A driver board of 54 x 110 mm has to stand upright on an instrument's deck, and the sheet housing over it needs something to screw to. With x from the housing wall's inner face, y from the line of its screws and z from the deck, those M3 screws enter at y 0, z 20 and 147; the board has M3 holes on 46 x 102, centred at y -1, z 85, with plugs 7 mm high on the side away from the wall; M4 threads under the deck lie at x 33.8, y ±14. The housing leaves room from y -31.8 to 34 and up to z 156.8, and the yearly need is 120, in dry air.

One bend gives both things asked for, an upright for the board and a foot for the deck. The bracket is 1.5 mm DC01, laser-cut, folded and zinc-plated.

The upright is 60 wide and 154 high and lies flat against the housing's wall. Six 4.2 mm holes take clinch parts: four standoffs for the board, and two nuts for the housing's screws, one above the board and one below it. Nobody has to hold a nut inside the housing.

With 8 mm standoffs, the plugs end 16.6 mm from the wall. The foot is 42 mm deep, so its two M4 screws at x 33.8 stand clear of the plugs and can be driven straight down. Their holes are 4.8 mm, to take up the scatter of the fold.

CAD program (CadQuery, mm):

```python
"""Board bracket. The housing wall's inner face is at x 16.2 here, the line of its screws at y 40, and the deck at z 0."""

import cadquery as cq

WIDE_CLEAR = {3: 3.8, 4: 4.8}  # across folds, which stray by 0.3
CLINCH = {3: (4.2, 6.3, 1.5), 4: (5.4, 7.9, 2), 6: (8.7, 11, 4)}  # hole, body, height
PANEL_T = 1.5
COVER_T = 1.2
FRONT_X = (15, 94)
FRONT_HOLES = [(40, 20), (40, 147)]
UPRIGHT_Y, UPRIGHT_H, UPRIGHT_FOOT = (10, 70), 154, 42
UPRIGHT_HOLES = [(50, 26), (50, 54)]
BOARD_INSET = 4
LIFT_BOARD, LIFT_BOARD_AT = (54, 110), (39, 85)

x = FRONT_X[0] + COVER_T

bracket = (
    cq.Workplane("XZ", origin=(x, UPRIGHT_Y[0], 0))
    .moveTo(0, UPRIGHT_H)
    .lineTo(0, 2 * PANEL_T)
    .tangentArcPoint((2 * PANEL_T, 0), relative=False)
    .lineTo(UPRIGHT_FOOT, 0)
    .lineTo(UPRIGHT_FOOT, PANEL_T)
    .lineTo(2 * PANEL_T, PANEL_T)
    .tangentArcPoint((PANEL_T, 2 * PANEL_T), relative=False)
    .lineTo(PANEL_T, UPRIGHT_H)
    .close()
    .extrude(-(UPRIGHT_Y[1] - UPRIGHT_Y[0]))
)

front_holes = (
    cq.Workplane("YZ", origin=(x, 0, 0))
    .pushPoints(FRONT_HOLES)
    .circle(CLINCH[3][0] / 2)
    .extrude(PANEL_T)
)
board_holes = (
    cq.Workplane("YZ", origin=(x, *LIFT_BOARD_AT))
    .rarray(LIFT_BOARD[0] - 2 * BOARD_INSET, LIFT_BOARD[1] - 2 * BOARD_INSET, 2, 2)
    .circle(CLINCH[3][0] / 2)
    .extrude(PANEL_T)
)
foot_holes = (
    cq.Workplane("XY")
    .pushPoints(UPRIGHT_HOLES)
    .circle(WIDE_CLEAR[4] / 2)
    .extrude(PANEL_T)
)

result = bracket.cut(front_holes).cut(board_holes).cut(foot_holes)
```
